This is the fast shaft of a robot joint, between motor and strain wave gear. Sizes in mm from the gear cam's rear face, positive toward the brake.

- Cam: bore 38, 19 thick, four M4 threads on a 53 circle.
- Fixed lip seal: bore 43, at 9.5 to 13.5.
- Ball bearings: bore 40 at 14 to 21, which also locates the shaft; bore 35 at 92 to 99.
- Magnet rotor: bore 38, at 21 to 81, bonded.
- Brake disc: at 103.5 to 122, must slide; its hole is 34 round with flats 32 apart.
- Encoder ring: bore 34, at 122.5 to 128.5, with a set screw.
- A 25 mm cable tube runs right through and turns slowly. A seal 32 across and 4 wide closes the gap at the cam end.
- A fixed disc starts at 130.
- 3200 rpm, 10 N m, 510 N of thrust either way.
- 200 a year.

At 3200 rpm the 43 mm seal track runs at π × 0.043 × 3200 / 60 = 7.2 m/s, which would wear a groove in soft metal. That decides the material: C45, turned, then hardened under the seal and ground there and on both bearing seats. The seats are 0.012 mm tight.

A 26.5 mm bore leaves 0.75 mm all round the cable tube. It opens to 32 mm at the front for the tube's seal. A 4 mm flange, 62 across, takes the cam's screws, and a short 37.96 mm pilot centres the cam.

Behind the flange the diameters only step down: 43, 40, 37.9, 35, 34. So the seal, bearings and rotor all slide on from the rear. The 43 mm step is also the front bearing's shoulder. Two milled flats, 31.96 apart, drive the brake disc and let it slide; the wall there is still 2.7 mm. The shaft ends at 128.5, clear of the fixed disc.

The model, in FreeCAD:

```python
"""Large rotor shaft. z counts from the joint housing's front face, so the cam's rear face, the zero of the sizes above, lies at z = 55."""

import FreeCAD as App
import Part
from FreeCAD import Vector
from math import cos, radians, sin

CLEARANCE = {2.5: 2.9, 3: 3.4, 4: 4.5, 5: 5.5, 6: 6.6, 8: 9.0, 10: 11.0, 12: 13.5, 16: 17.5}
SLIP = 0.04  # play of a pilot in its bore
BOND = 0.1  # play of a bonded seat
TIGHT = 0.012  # interference of a bearing seat, k5 and N7; a bearing that is tight on both rings has C3 clearance
UP = Vector(0, 0, 1)


def polar(r, angle, z=0):
    return Vector(r * cos(radians(angle)), r * sin(radians(angle)), z)


def circle_of(count, diameter, z, start=0):
    return [polar(diameter / 2, start + k * 360 / count, z) for k in range(count)]


def section(points):
    """Half section of a round piece, from (radius, z) corners."""
    corners = [Vector(r, 0, z) for r, z in points]
    return Part.Face(Part.makePolygon(corners + corners[:1]))


HOLDER = 2.5

# Rotor shaft, brake, encoders and board behind the gear
shaft_bore = 26.5
pilot = 38
flange = 62
flange_width = 4
cam_circle = 53
cam_m = 4
seal = (43, 49, 4)  # bore, outside, width
front_bearing = (40, 43.8, 52, 7)  # bore, outer diameter of the inner ring, outside, width
rear_bearing = (35, 38.8, 47, 7)
rotor_seat = 38
end = 34
flats = 32
tube_seal = (32, 4)  # between the shaft's front and the cable tube: outside, width
brake_width = 20
standoffs = (8, 10, 20)  # under the encoder reader, the drive board and the cable plate

# z runs from the housing's front face to its cap, x into its branch.
bearing_z = 8
bearing = (120, 143.5, 28)  # bore, raceway, width
spline = 19
stator = (115, 72, 77, 145)  # outside, bore, from, to

spline_z = bearing_z + bearing[2]
gear_end = spline_z + spline
seal_z = gear_end + flange_width + cam_m + 1
front_bearing_z = seal_z + seal[2] + 1
rotor_z = front_bearing_z + front_bearing[3]
floor = stator[3] + 2
back = floor + 10
holder_z = back + brake_width + standoffs[0]

ENCODER_GAP = 1.5  # from the rotor's ring to the bearing holder, and from the output's ring to the reader
shaft_end = holder_z + HOLDER - HOLDER - ENCODER_GAP


def rotor_shaft_profile():
    c, z, step = 0.4, gear_end, rotor_z - 0.2
    # the seal's track and the two bearing seats
    seal_r, front_r, rear_r = (d / 2 for d in (seal[0], front_bearing[0] + TIGHT, rear_bearing[0] + TIGHT))
    pilot_r, seat_r, end_r = (d / 2 for d in (pilot - SLIP, rotor_seat - BOND, end - SLIP))
    bore, lip, lip_z = shaft_bore / 2, tube_seal[0] / 2, z - 4 + tube_seal[1]
    return [
        (bore, lip_z), (lip, lip_z), (lip, z - 4 + c), (lip + c, z - 4),
        (pilot_r - c, z - 4), (pilot_r, z - 4 + c), (pilot_r, z),
        (flange / 2, z), (flange / 2, z + flange_width),
        (seal_r, z + flange_width), (seal_r, front_bearing_z - c), (seal_r - c, front_bearing_z),
        (front_r, front_bearing_z), (front_r, step - c), (front_r - c, step),
        (seat_r, step), (seat_r, floor - c), (seat_r - c, floor),
        (rear_r, floor), (rear_r, back + 0.5), (end_r, back + 1),
        (end_r, shaft_end - c), (end_r - c, shaft_end), (bore, shaft_end),
    ]


def make_rotor_shaft():
    """Hollow and clear of the cable tube, with a seal in its front; the brake disc slides on two flats at its end."""
    shaft = section(rotor_shaft_profile()).revolve(Vector(0, 0, 0), UP, 360)
    flat = (flats - SLIP) / 2
    cutters = [Part.makeBox(10, end, shaft_end, Vector(x, -end / 2, back + 1)) for x in (-flat - 10, flat)]
    cutters += [Part.makeCylinder(CLEARANCE[cam_m] / 2, flange_width, p, UP) for p in circle_of(4, cam_circle, gear_end, 45)]
    return shaft.cut(cutters)


result = make_rotor_shaft()
Part.show(result)
```
